Drinks must ride upright in the cargo bin of a small robot that brakes hard and crosses kerbs. This loose insert holds them, and is taken out when the load is a pizza.

- Cups: three 16 oz paper cups, 90 mm across the rim, 60 mm at the base, 135 mm high, about 0.5 kg each when full.
- Place: a strip of the bin's floor 320 mm long and 115 mm wide, between an end wall and a rib 10 mm high. The bin's corners are rounded by up to 12 mm, and its floor runs into the walls with a radius of 3.5 mm.
- The lid is 224 mm above the floor.
- It goes in and out by hand and is washed with the bin, in hot water.
- Yearly need: 200.

Three cups in a row fit the strip, so the holder is a simple bridge: a top with three holes on two long legs. It is laser-cut from 3 mm polypropylene, which stands hot washing, and the legs are bent hot over a form. At 200 a year this needs no mould.

The holes are 76 mm wide. A cup has that diameter about 72 mm above its base, roughly half its height, so it is held near its centre of mass. The top lies 83 mm over the floor, so the cup hangs about 11 mm clear of spills.

A pitch of 100 mm leaves 10 mm between the rims for fingers, and 24 mm of plastic between holes. The holder is 110 mm wide over its legs, and its top is 310 mm long. That leaves 5 mm across the strip and 10 mm along it, but legs as long as the top would foul the bin's rounded corners. Even with the holder against the rib and centred, 5 mm from the walls, the ends of its outer foot would stand on the floor's rounding, and higher up the corners would leave only about 3 mm of play across and 6 mm along. So both legs are cut back by 10 mm at each end, bend included, to 290 mm; the laser does this in the flat sheet. The holder thus has its 10 mm along the strip. Across it has 5 mm on the way down and 1.5 mm on the flat of the floor, enough to drop in without searching.

CAD program (build123d, mm):

```python
"""Cup holder."""

from build123d import *

HOLDER = (310, 104, 80)
HOLDER_T = 3
CUP_D = 76
CUP_PITCH = 100
LEG_CUT = 10  # at each end of both legs, clear of the bin's rounded corners
BEND_R = 3


def outline(points, plane=Plane.XY):
    """A polygon; a third number rounds that corner."""
    with BuildSketch(plane) as sketch:
        turn = sum(a[0] * b[1] - a[1] * b[0] for a, b in zip(points, [*points[1:], points[0]]))
        Polygon(*[p[:2] for p in (points if turn > 0 else points[::-1])], align=None)
        for x, y, radius in (p for p in points if len(p) == 3):
            fillet(sketch.vertices().sort_by_distance((x, y, 0))[0], radius)
    return sketch.sketch


def folded(points, thickness, plane, radius=BEND_R):
    """Section of a bent sheet: the plastic lies to the left of the points."""
    points = [Vector(p) for p in points]
    ways = [(b - a).normalized() for a, b in zip(points, points[1:])]
    near, far = [], []
    for point, before, after in zip(points, [ways[0], *ways], [*ways, ways[-1]]):
        across = point + (before + after).rotate(Axis.Z, 90) * (thickness / (1 + before.dot(after)))
        turn = before.cross(after).Z
        near.append((point.X, point.Y, radius + thickness * (turn > 0))[:3 if abs(turn) > 1e-6 else 2])
        far.append((across.X, across.Y, radius + thickness * (turn < 0))[:3 if abs(turn) > 1e-6 else 2])
    return outline(near + far[::-1], plane)


def discs(spots, diameter, plane=Plane.XY):
    with BuildSketch(plane) as sketch:
        with Locations(*spots):
            Circle(diameter / 2)
    return sketch.sketch


def level(z):
    return Plane.XY.offset(z)


def flank(x):
    """Sketch plane (y, z) at x, facing +x."""
    return Plane.YZ.offset(x)


length, width, height = HOLDER
with BuildPart() as part:
    extrude(folded([(-width / 2, 0), (-width / 2, height), (width / 2, height), (width / 2, 0)], HOLDER_T, flank(LEG_CUT - length / 2)), amount=length - 2 * LEG_CUT)
    with Locations((0, 0, height)):  # the top runs on past legs and bends
        Box(length, width - 2 * BEND_R, HOLDER_T, align=(Align.CENTER, Align.CENTER, Align.MIN))
    extrude(discs([(k * CUP_PITCH, 0) for k in (-1, 0, 1)], CUP_D, level(height)), amount=HOLDER_T, mode=Mode.SUBTRACT)

result = part.part
```
